This beam turns about a camera head's upright pan axis and carries an arm at each end; the head and its 10 kg camera weigh 17 kg. Lengths count from the pan axis, heights from mid-beam. A thick arm bolts to an end face at -104 mm with three M5 screws and two 4 mm dowels. A thin arm meets an end face at +121 mm, where one 4 mm dowel sets its height, and a front lap out to +162 mm. The fixed spindle runs in a 35 × 47 × 7 bearing centred at -25 mm and a 25 × 37 × 7 at +19 mm. Its 53 mm wheel meets a worm at 35 mm. A motor, 42.3 mm square and 39 mm long, lies front to back at 78 mm, and a 56 × 40 board giving 2.9 W at -68 mm. Height may reach 70 mm, depth 80 mm. Sixty are built a year.

At 60 a year a casting pattern would not pay, and the bearing seats would need boring anyway, so the beam is pocketed from 6061 billet. It is 58 mm high and 68 mm deep.

Wheel, worm, motor and board all lie in rooms that open to the back, so one direction of milling reaches them and one cover can close them. The deepest rooms go in 65 mm. Their 10 mm corners allow a stout cutter, and they leave 3 mm of front wall, 2.5 mm under the flutes, and 4 mm above and below the motor. The board stands on 3 mm spacers over a ledge, and a 7 × 18 mm thermal pad under the end that carries its driver takes its heat into the beam.

The lower bearing seat is 47.02 mm, so that bearing slides in with the spindle. The upper one is 36.99 mm, a press fit. At the thin arm's end the beam is cut back to a 5 mm front lip, through which five countersunk M4 screws hold the arm.

The model, in CadQuery:

```python
"""Yoke base. Turns about the pan spindle; its origin is the pan wheel's middle."""

from math import cos, radians, sin, tan
import cadquery as cq

# Workplanes whose normals run the named way
LEFT = "ZY"
RIGHT = "YZ"
FRONT = "XZ"
BACK = "ZX"
UP = "XY"
DOWN = "YX"
SIDES = (-1, 1)
SOCKET_HOLE = 9.1
PITCH = {3: 0.5, 4: 0.7, 5: 0.8}
TAP_DRILL = {3: 2.5, 4: 3.3, 5: 4.2}
CLEAR = {3: 3.4, 4: 4.5}
DRILL_POINT = 118
REAM_STOCK = 0.15
LEAD_IN = 0.5
PIN_PRESS = 0.02
PIN_LEAD_IN = 0.3
SEAT_OVER = 0.01  # k5 journals, N7 housings
SEAT_PLAY = 0.01  # g5 journals; twice that for G7 housings
DEEP_CORNER = 10
SHEET = 2
BEARINGS = {  # bore, inner ring, outside, width
    "6805": (25, 28.8, 37, 7), "6807": (35, 38.8, 47, 7),
}
DRIVE_BOARD = (56, 40)
BOARD_INSET = 3.5
YOKE_W = 324
YOKE_D = 70
YOKE_UNDER = 95
LIMB = 58
SKIN = LIMB / 2
PAN_Z = YOKE_UNDER + SKIN  # mid-beam, in the heights listed for the arms' bolts and dowels
BASE_START = LIMB - YOKE_W / 2
BASE_END = 121
FACE_Y, RIM_Y = -YOKE_D / 2, YOKE_D / 2 - SHEET
FLOOR_Y, LAP_Y, LEDGE_Y, BOARD_LEDGE_Y, ROOM = FACE_Y + 3, FACE_Y + 5, 8, 12, 25
LAP_BOLTS = [(127, 143), (139, 143), (139, 115), (127, 104), (150, 123)]
FLUTE_X, FLUTE_L, FLUTE_W, FLUTE_DEEP, FLUTE_ANGLE = (-3, 91), 54, 2, 0.5, 50
ARM_BOLTS = [(-24, 138, 37), (-24, 112, 8), (3, 126, 22)]  # y, z, grip
ARM_DOWELS = [(-10, 144), (-10, 112)]
IDLER_DOWEL = (BASE_END, -10, PAN_Z)
COVER_RELIEF = 4
BASE_COVER_BOLTS = [(-99.5, -24.5), (-99.5, 25), (-30, -24), (111.5, -24), (111.5, 24)]
PAN_BOARD_X = -68
BASE_SOCKETS = [(-80, 13), (-80, -8)]
WHEEL_HUB_D = 36
PLATE_BOLTS = [(44, -18.5), (44, 18.5), (108, -7), (108, 7)]
OUTER_BEARING_Z = -28.5
INNER_BEARING_Z = 15.5
LARGE_SEAT = BEARINGS["6807"][2] + 2 * SEAT_PLAY
CAP_D, CAP_T, CAP_BOLT_R = 54, 2.5, 22.5
ENCODER_T = 1
ENCODER_PLUG_Y = 23.5


def ring(radius, z, count=4, start=45):
    """Points on a bolt circle."""
    angles = [radians(start + k * 360 / count) for k in range(count)]
    return [(radius * cos(a), radius * sin(a), z) for a in angles]


def corners(length, width, inset=0.0, centre=(0, 0)):
    return [(centre[0] + a * (length / 2 - inset), centre[1] + b * (width / 2 - inset)) for a in SIDES for b in SIDES]


def pocket(x0, x1, z0, z1, depth, radius=0.0):
    """A rectangle between its sides, sunk from the rim toward the front."""
    room = (
        cq.Workplane("XZ", origin=((x0 + x1) / 2, RIM_Y, (z0 + z1) / 2))
        .rect(x1 - x0, z1 - z0)
        .extrude(depth)
    )
    return room.edges("|Y").fillet(radius) if radius else room


def bore(points, way, *steps):
    """Holes that run along way, by (diameter, depth) from the mouth."""
    profile = [(0, steps[0][1])] + [(d / 2, depth) for d, depth in steps]
    if steps[-1][0]:
        profile.append((0, steps[-1][1]))
    cutter = cq.Workplane("XZ").polyline(profile).close().revolve(360, (0, 0, 0), (0, 1, 0)).val()
    return cq.Workplane().newObject([cutter.moved(cq.Plane.named(way, p).location) for p in points])


def cone(d):
    """The length of a drill's point."""
    return d / 2 / tan(radians(DRILL_POINT / 2))


def drilled(points, way, d, depth):
    return bore(points, way, (d, 0), (d, depth))


def tapped(points, way, d, engaged):
    """Blind threads for screws that go in by engaged."""
    thread, core = engaged + 2 * PITCH[d], engaged + 4 * PITCH[d]
    return bore(points, way, (d, 0), (d, thread), (TAP_DRILL[d], thread), (TAP_DRILL[d], core),
                (0, core + cone(TAP_DRILL[d])))


def dowelled(points, way, d, depth, tight=0.0):
    """Blind reamed holes with a lead-in."""
    pilot, hole = d - REAM_STOCK, d - tight
    return bore(points, way, (hole + 2 * PIN_LEAD_IN, 0), (hole, PIN_LEAD_IN), (hole, depth), (pilot, depth),
                (pilot, depth + 1), (0, depth + 1 + cone(pilot)))


def countersunk(points, way, d, depth):
    """Holes for ISO 10642 heads."""
    return bore(points, way, (2.24 * d, 0), (CLEAR[d], (2.24 * d - CLEAR[d]) / 2), (CLEAR[d], depth))


def seat(points, way, d, depth):
    """Fitting bores with a lead-in."""
    return bore(points, way, (d + 2 * LEAD_IN, 0), (d, LEAD_IN), (d, depth))


def housing_bore(bearing):
    return BEARINGS[bearing][2] - SEAT_OVER


base = (
    cq.Workplane("XZ", origin=(0, RIM_Y, 0))
    .polyline([(BASE_START, -SKIN), (YOKE_W / 2 - SKIN, -SKIN), (YOKE_W / 2, 0), (YOKE_W / 2, SKIN), (BASE_START, SKIN)])
    .close()
    .extrude(RIM_Y - FACE_Y)
    .cut(pocket(BASE_END, YOKE_W, -SKIN, SKIN, RIM_Y - LAP_Y))
)

# Rooms for gearing, motor and board
deep = RIM_Y - FLOOR_Y
plate_ledge = RIM_Y - LEDGE_Y
board_ledge = RIM_Y - BOARD_LEDGE_Y
base = (
    base
    .cut(pocket(-31, 70, -14, 14, deep, DEEP_CORNER))
    .cut(pocket(53, 104, -ROOM, ROOM, deep, DEEP_CORNER))
    .cut(pocket(PAN_BOARD_X - 20.5, PAN_BOARD_X + 20.5, -ROOM, ROOM, deep, DEEP_CORNER))
    .cut(pocket(28, 108, -ROOM, ROOM, plate_ledge, DEEP_CORNER))
    .cut(pocket(90, 118, -17, 17, plate_ledge, DEEP_CORNER))
    .cut(pocket(PAN_BOARD_X - 30.5, PAN_BOARD_X + 30.5, -ROOM, ROOM, board_ledge, DEEP_CORNER + 2))
    # room for the encoder's plug
    .cut(pocket(-7.5, 7.5, 0, SKIN - CAP_T, RIM_Y - ENCODER_PLUG_Y + 3.5, 3.5))
    # way for the leads to encoder and motor
    .cut(pocket(PAN_BOARD_X, 50, 16.5, 23.5, 8))
    # way for the tilt lead
    .cut(pocket(BASE_START, PAN_BOARD_X, 5, 15, 8))
)

# Bores for the spindle, which leaves at the bottom
recess = CAP_T + ENCODER_T
width = BEARINGS["6807"][3]
base = (
    base
    .cut(seat([(0, 0, -SKIN)], UP, LARGE_SEAT, SKIN + OUTER_BEARING_Z + width))
    .cut(drilled([(0, 0, -SKIN)], UP, 43, SKIN + OUTER_BEARING_Z + width + 1.5))
    .cut(drilled([(0, 0, -SKIN)], UP, WHEEL_HUB_D + 0.6, SKIN))  # centres the wheel until the spindle is in
    .cut(drilled([(0, 0, SKIN)], DOWN, CAP_D, recess))
    .cut(seat([(0, 0, SKIN - recess)], DOWN, housing_bore("6805"), SKIN - recess - INNER_BEARING_Z))
    .cut(drilled([(0, 0, SKIN)], DOWN, 33, SKIN))
    .cut(tapped(ring(CAP_BOLT_R, SKIN - recess, 3, 60), DOWN, 3, 6.5))
)

flutes = (
    cq.Workplane("XZ", origin=(0, FACE_Y + FLUTE_DEEP, 0))
    .pushPoints([(x, 0) for x in FLUTE_X])
    .slot2D(FLUTE_L, FLUTE_W, FLUTE_ANGLE)
    .extrude(FLUTE_DEEP)
)

base = (
    base
    .cut(flutes)
    # Threads that start well under the rim, so that a cover's screws stretch over two diameters and keep their preload.
    .cut(drilled([(x, RIM_Y, z) for x, z in BASE_COVER_BOLTS], FRONT, CLEAR[3], COVER_RELIEF))
    .cut(tapped([(x, RIM_Y - COVER_RELIEF, z) for x, z in BASE_COVER_BOLTS], FRONT, 3, 6))
    .cut(drilled([(x, FACE_Y, z) for x, z in BASE_SOCKETS], BACK, SOCKET_HOLE, FLOOR_Y - FACE_Y))
    .cut(tapped([(x, BOARD_LEDGE_Y, z) for x, z in corners(*DRIVE_BOARD, BOARD_INSET, (PAN_BOARD_X, 0))], FRONT, 3, 5.5))
    .cut(tapped([(x, LEDGE_Y, z) for x, z in PLATE_BOLTS], FRONT, 4, 8))
    .cut(countersunk([(x, FACE_Y, z - PAN_Z) for x, z in LAP_BOLTS], BACK, 4, LAP_Y - FACE_Y))
    .cut(tapped([(BASE_START, y, z - PAN_Z) for y, z, _ in ARM_BOLTS], RIGHT, 5, 8))
    .cut(dowelled([(BASE_START, y, z - PAN_Z) for y, z in ARM_DOWELS], RIGHT, 4, 6, PIN_PRESS))
    .cut(dowelled([(*IDLER_DOWEL[:2], 0)], LEFT, 4, 6, PIN_PRESS))
)

result = base
```
